A pallet robot is craned off its lorry, empty, by two eyes on top of its mast. Design the eye.

- It stands on a flat steel bar, 20 mm thick. The two eyes are 592 mm apart, left and right.
- The robot weighs up to 650 kg. The slings lean up to 30° from upright, toward each other, which puts 3.7 kN on each eye.
- The shackle has a 12 mm pin and a jaw 18 mm wide.
- A screw head in the bar begins 31 mm outboard of the eye's centre and must stay reachable.
- Indoor use, painted together with the bar.
- 400 a year.

The load is small and always lies in one plane, the one through both eyes. A flat plate standing in that plane takes it edge on, so I laser-cut the eye from 10 mm S355 and weld it to the bar. It needs no bending or machining, and 10 mm goes easily into the 18 mm jaw.

The plate is 46 wide, so its edge stays 8 mm short of the screw head. It is 32 high with a 15 mm hole at mid-height, which still passes the 12 mm pin easily after painting. Above the hole 8.5 mm of steel remains: 3700 / (2 × 8.5 × 10) = 22 MPa in shear. The sideways part of the pull, 1.85 kN at 16 mm above the bar, bends the foot by only 8 MPa. The upper corners are rounded to 8 mm so that they don't cut a sling or a hand.

The model, in OpenSCAD:

```openscad
// Lifting lug.

$fn = 96;

LUG_W = 46;
LUG_H = 32;
LUG_T = 10;
CORNER_R = 8;
HOLE_D = 15;

// Square at the foot, rounded at the two top corners.
module outline() {
    hull() {
        translate([-LUG_W / 2, 0])
            square([LUG_W, LUG_H - CORNER_R]);
        for (x = [-1, 1])
            translate([x * (LUG_W / 2 - CORNER_R), LUG_H - CORNER_R])
                circle(r = CORNER_R);
    }
}

module lug() {
    translate([0, LUG_T, 0])
        rotate([90, 0, 0])
            linear_extrude(height = LUG_T)
                difference() {
                    outline();
                    translate([0, LUG_H / 2])
                        circle(d = HOLE_D);
                }
}

lug();
```
